A sheet flap shields two sockets on a steel cover, and it needs a hinge that stays on the cover. The flap is 140 mm long. It has an ear on each side, 1.9 mm thick, with 196.2 mm between their inner faces.

Each ear turns on a 4 x 16 mm dowel pin through a 4.2 mm hole. The ears are rounded to a radius of 5.5 mm about the pin and must swing clear of the cover. With the flap shut, the underside of its top is 14.1 mm above the cover; everything has to fit below that. The ear holes will be cut to suit your axis height.

The flap is opened by hand against a 15 N magnet. Rain and mud reach the hinge. One per robot, 30 a year.

A round bar lying on the cover sets the axis height by itself. With 12.7 mm S235 the axis is 6.35 mm up, so the 5.5 mm ears clear the cover by 0.85, and the bar stays 1.4 mm under the flap's top.

It is sawn to 195.2 mm, which leaves 0.5 mm at each ear. Welds along its length hold it to the cover; its end faces stay free of weld, so that the ears can turn.

One long pin would need a hole through the whole bar. Instead each end has a blind hole, drilled and reamed to 3.97 mm, in which a 4 mm dowel holds by its press fit. The holes are 13 mm deep. A dowel pressed 11 mm in then shows 5 mm, enough to pass the ear. The pins go in after the flap is in place, so its ears need not be bent open.

The model, in CadQuery:

```python
"""Hinge bar, drawn on end: z is its axis, and z = 0 the middle of its length. On the cover it lies flat."""

import cadquery as cq

THIN = 1.9
FLAP_W = 200
HINGE_D = 12.7
HINGE_BORE = (3.97, 13)
HINGE_L = FLAP_W - 2 * THIN - 1


def drilled(d, depth, point=0.18):
    """A blind hole with the drill's point, running down from z = 0."""
    return (
        cq.Workplane("XZ")
        .polyline([(0, 0), (d / 2, 0), (d / 2, -depth), (0, -depth - point * d)])
        .close()
        .revolve(360, (0, 0), (0, 1))
    )


def make_hinge_bar():
    hole = drilled(*HINGE_BORE, 0.29).translate((0, 0, HINGE_L / 2))
    return (
        cq.Workplane("XY")
        .circle(HINGE_D / 2)
        .extrude(HINGE_L / 2, both=True)
        .cut(hole)
        .cut(hole.mirror("XY"))
    )


result = make_hinge_bar()
```
